People must be able to hit and twist a robot's emergency stop, yet passing carts mustn't catch it, so its head may stand no more than 10 mm out of the panel. The bought button needs a 22.3 mm hole in a wall up to 5 mm thick; its head is 40 mm across, its top 39 mm above that wall, and a blow on it may reach 200 N. The recess sits behind a 1.5 mm steel panel with a 70 mm square opening, corners R14, and four M3 studs at ±36.6 mm from the centre both ways; there are six per robot, 1,200 a year.

All six places take the same cup, and 1,200 a year pay for a simple mould. I choose yellow ABS with 2.5 mm walls. ISO 13850 asks for a yellow background behind the red head, which a cup in the panels' white would miss. The colour goes right through the plastic, so the cup needs no paint.

The floor lies 32 mm behind the panel's face, which leaves the button 39 − 32 = 7 mm proud. The walls narrow from the 70 mm opening to 58 at the floor. That slope of 11° lets the cup leave the mould easily, and it still gives fingers about 13 mm beside the head for the twist.

A 96 mm flange lies flat behind the panel, with 3.4 mm holes for the studs, so nothing shows outside. A 200 N blow bends the floor round the button's 29.5 mm collar to about 15 MPa, well within what ABS bears. The floor's edges are rounded inside and out, which also makes the cup easy to wipe.

The part in CadQuery (millimetres):

```python
"""Button cup, moulded in yellow ABS. Its origin is the panel's outer face."""

import math
import cadquery as cq

CLEAR = {3: 3.4, 4: 4.5, 5: 5.5, 6: 6.6, 8: 9.0, 10: 11.0}
SKIN = 1.5  # thickness of the steel panel
CUP, CUP_R, CUP_DEPTH, CUP_WALL, CUP_RIM, STOP_HOLE = 70, 14, 32, 2.5, 13, 22.3
STUD = (3, 10)
STUD_OUT = 8


def rounded(z, w, h, r):
    """A rounded rectangle at height z."""
    return cq.Sketch().rect(w, h).vertices().fillet(r).moved(cq.Location(cq.Vector(0, 0, z)))


CUP_STUDS_PCD = (CUP - 2 * CUP_R) * math.sqrt(2) + 2 * (CUP_R + STUD_OUT)

floor = lambda z, more: rounded(z, CUP - 12 + 2 * more, CUP - 12 + 2 * more, CUP_R + more)
mouth = lambda more: rounded(-SKIN, CUP + 2 * more, CUP + 2 * more, CUP_R + more)

body = (
    cq.Workplane("XY")
    .placeSketch(floor(-CUP_DEPTH - CUP_WALL, CUP_WALL), mouth(CUP_WALL))
    .loft(ruled=True)
)
rim = cq.Workplane("XY").placeSketch(mouth(CUP_RIM)).extrude(-CUP_WALL)
cavity = cq.Workplane("XY").placeSketch(floor(-CUP_DEPTH, 0), mouth(0)).loft(ruled=True)

cup = body.union(rim).cut(cavity)
cup = cup.faces("<Z").edges().fillet(1.5 * CUP_WALL)
cup = cup.faces("|Z").faces(">Z[1]").edges().fillet(CUP_WALL / 2)

# where the cup meets the underside of its rim
underside = cup.faces("|Z").faces(">Z[-2]").val()
cup = cup.newObject(underside.innerWires()[0].Edges()).fillet(CUP_WALL / 2)

stop_hole = (
    cq.Workplane("XY", origin=(0, 0, -CUP_DEPTH))
    .circle(STOP_HOLE / 2)
    .extrude(-CUP_WALL)
)
stud_holes = (
    cq.Workplane("XY", origin=(0, 0, -SKIN))
    .polarArray(CUP_STUDS_PCD / 2, 45, 360, 4)
    .circle(CLEAR[STUD[0]] / 2)
    .extrude(-CUP_WALL)
)

result = cup.cut(stop_hole).cut(stud_holes)
```
